Our vacuum-formed hood is a thin ABS V0 shell without any bosses. It has to be held to the metal chassis it covers, with no screw showing from outside. Each hood gets four of these, 320 a year.

Take the chassis surface and the hood's inner wall face at that level as datums. The wall leans inwards by 3 mm in 131 mm of height. An M4 stud comes up through the chassis, 18.5 mm in from the wall, and stands 10 mm above the surface.

People will grab the hood and pull upwards; assume 46 N at each point. It's warm and dry inside, close to mains wiring, so the flame rating has to be kept.

The hood's wall is too thin for a thread, so a solid block is bonded inside it and takes the stud. Making it from the same ABS V0 lets it be solvent-bonded and keeps the flame rating. At this number a length of sawn bar, drilled and tapped in a jig, needs no mould.

The block is 26 mm long, 20 wide and 20 high. One end is sawn at 1.3 degrees, the wall's own lean, so the joint closes over the whole 20 × 20 mm face; a square end would gape by 0.5 mm at the bottom.

The pull acts 18.5 mm from the bond: 46 × 18.5 / (20 × 20² / 6) = 0.6 MPa at its edge, low for a solvent joint in ABS.

The M4 thread enters from below, 12 mm deep for 10 mm of stud, and 7.5 mm of block remains beyond its axis.

The part in CadQuery (millimetres):

```python
"""Hood block."""

import math
import cadquery as cq

PITCH = {3: 0.5, 4: 0.7, 5: 0.8, 6: 1, 8: 1.25}  # ISO 261 coarse threads
CORE = {3: 2.5, 4: 3.3, 5: 4.2, 6: 5, 8: 6.8}  # tap drills
HOOD_H = 131
HOOD_DRAFT = 3
HOOD_SLOPE = math.degrees(math.atan2(HOOD_DRAFT, HOOD_H))
HOOD_BLOCK, BLOCK_REACH = (26, 20, 20), 18.5


def tapped(at, size, depth):
    """The room that drill and tap leave, upwards from the mouth."""
    d, end = CORE[size], depth + 3 * PITCH[size]
    tip = end + 0.3 * d
    return (
        cq.Workplane("XZ", origin=at)
        .polyline([(0, -0.5), (size / 2, -0.5), (size / 2, depth), (d / 2, depth), (d / 2, end), (0, tip)])
        .close()
        .revolve(360, (0, 0, 0), (0, 1, 0))
    )


slope = HOOD_SLOPE

length, width, height = HOOD_BLOCK
result = (
    cq.Workplane("XZ")
    .polyline([(-length, 0), (0, 0), (-height * math.tan(math.radians(slope)), height), (-length, height)])
    .close()
    .extrude(width / 2, both=True)
    .cut(tapped((-BLOCK_REACH, 0, 0), 4, 12))
)
```
